In a model helicopter's rotor head, a 2.5 mm spindle floats in two rubber dampers, and a blade grip turns on ball bearings at each end. A small ring is needed between damper and bearing.

- The damper is 5.5 mm across. It stands 0.6 mm proud of the hub when free, and 0.2 mm once clamped.
- The bearing is 2.5 x 6. Its inner ring is about 3.5 mm across at the face, and its outer ring turns with the grip.
- The grip's end is flush with the bearing's face and must stay at least 0.8 mm off the hub.
- The ring passes on the clamping force that squeezes the rubber by 0.4 mm.
- The grip must turn freely.

Two per helicopter, 6,000 a year.

The two sides want different diameters. Rubber needs a broad face, or the ring sinks into it; the bearing may be touched only on its inner ring, or the grip drags. So the ring is stepped: 5 mm across and 0.4 thick against the damper, then 3.4 mm across for the last 0.3 mm against the bearing.

The total of 0.7 mm, with the damper's 0.2, keeps the grip 0.9 mm off the hub. The bore is 2.55, an easy slide on the spindle.

The load is only the rubber's squeeze, so strength doesn't choose the material. Brass turns cleanly at this size, and the whole ring is finished from the bar in one chucking.

The part in FreeCAD (millimetres):

```python
"""Spindle shim."""

import FreeCAD as App
import Part
from FreeCAD import Vector

SPINDLE_D = 2.5
SHIM = 0.7

flange = Part.makeCylinder(5 / 2, 0.4)
collar = Part.makeCylinder(3.4 / 2, SHIM)
hole = Part.makeCylinder((SPINDLE_D + 0.05) / 2, SHIM + 2, Vector(0, 0, -1))

result = flange.fuse(collar).cut(hole).removeSplitter()
Part.show(result)
```
